Design the piston body of a car damper. It is clamped on a 10 mm spigot of the rod with 10 kN, through hubs 13 mm across on both faces, and runs in a 32 mm bore with a PTFE band, 31.95 mm outside and 12 mm wide, hot formed onto it.

Each way has its own valve. When the rod goes in, oil must pass upward easily, lifting a flat disc of 29.5 mm on the top face; that disc has windows inside 20 mm diameter. When the rod comes out, oil enters through those windows and must bend a stack of spring discs, 21.5 mm across, off the bottom face. That stack should close with a light preload. Damping is 1,400 N at 0.3 m/s, and cornering adds 1.4 kN sideways. The spigot leaves 16 mm of length. 4,000 a year.

Two rings of straight ports and shallow grooves are what pressing and sintering makes well, so the body is sintered steel, 30.4 mm across and 14 mm long.

Eighteen outer ports of 2.5 mm give 88 mm² for the easy way up. Six inner ports, 29 mm², feed the stack below. Ring galleries 0.8 mm deep join the ports' mouths and leave seats about 0.75 mm wide under the discs' edges. The outer ports open below at 22.3 mm diameter, clear of the 21.5 mm stack.

On the bottom face the hub is set back 0.05 mm into the body from the seat, so clamping bends the discs and preloads them. That face is turned after sintering and the top one ground.

Three turned grooves, 1.5 mm wide and 0.4 mm deep, key the band. Side load on it is 1,400 / (32 x 12) = 3.6 MPa. The hubs see 10,000 / 53 = 190 MPa.

CAD program (CadQuery, mm):

```python
"""Piston."""

from math import radians, tan
import cadquery as cq

BORE = 32
HUB_D, PRELOAD = 13, 0.05  # the stack's seat stands proud of the hub
INNER_GALLERY, OUTER_GALLERY, GALLERY_DEPTH, GALLERY_DRAFT = (HUB_D, 20), (21.6, 28), 0.8, 10
INNER_PORTS, OUTER_PORTS, PORT_D = 6, 18, 2.5
DISC_HOLE = 10.1
PISTON_D = 30.4
PISTON_H = 14
KEYING_D, KEYING_W, KEYING_AT = 29.6, 1.5, (3, 6.25, 9.5)  # grooves that the band is formed into
INNER_PORT_R, OUTER_PORT_R = sum(INNER_GALLERY) / 4, sum(OUTER_GALLERY) / 4


def ring(outer, bore, height):
    return cq.Workplane("XY").circle(outer / 2).circle(bore / 2).extrude(height)


def turned(*profile):
    """A body of revolution from (diameter, z) corners."""
    return (
        cq.Workplane("XZ")
        .polyline([(d / 2, z) for d, z in profile])
        .close()
        .revolve(360, (0, 0), (0, 1))
    )


def gallery(inner, outer, z, way):
    """A ring groove that joins the ports' mouths and leaves raised seats beside it."""
    taper, clear, deep = 2 * GALLERY_DEPTH * tan(radians(GALLERY_DRAFT)), z - way * GALLERY_DEPTH, z + way * GALLERY_DEPTH
    return turned((inner - taper, clear), (outer + taper, clear), (outer - taper, deep), (inner + taper, deep))


def valve_body(d, height):
    """The inner ports open on the disc stack below, the outer ones under the intake disc above."""
    return (
        cq.Workplane("XY")
        .circle(d / 2)
        .circle(DISC_HOLE / 2)
        .polarArray(INNER_PORT_R, 0, 360, INNER_PORTS)
        .circle(PORT_D / 2)
        .polarArray(OUTER_PORT_R, 0, 360, OUTER_PORTS)
        .circle(PORT_D / 2)
        .extrude(height)
        .cut(gallery(*INNER_GALLERY, 0, 1))
        .cut(gallery(*INNER_GALLERY, height, -1))
        .cut(gallery(*OUTER_GALLERY, height, -1))
        .cut(cq.Workplane("XY").circle(INNER_PORT_R).extrude(PRELOAD))
    )


result = valve_body(PISTON_D, PISTON_H)
for z in KEYING_AT:
    result = result.cut(ring(BORE, KEYING_D, KEYING_W).translate((0, 0, z)))
```
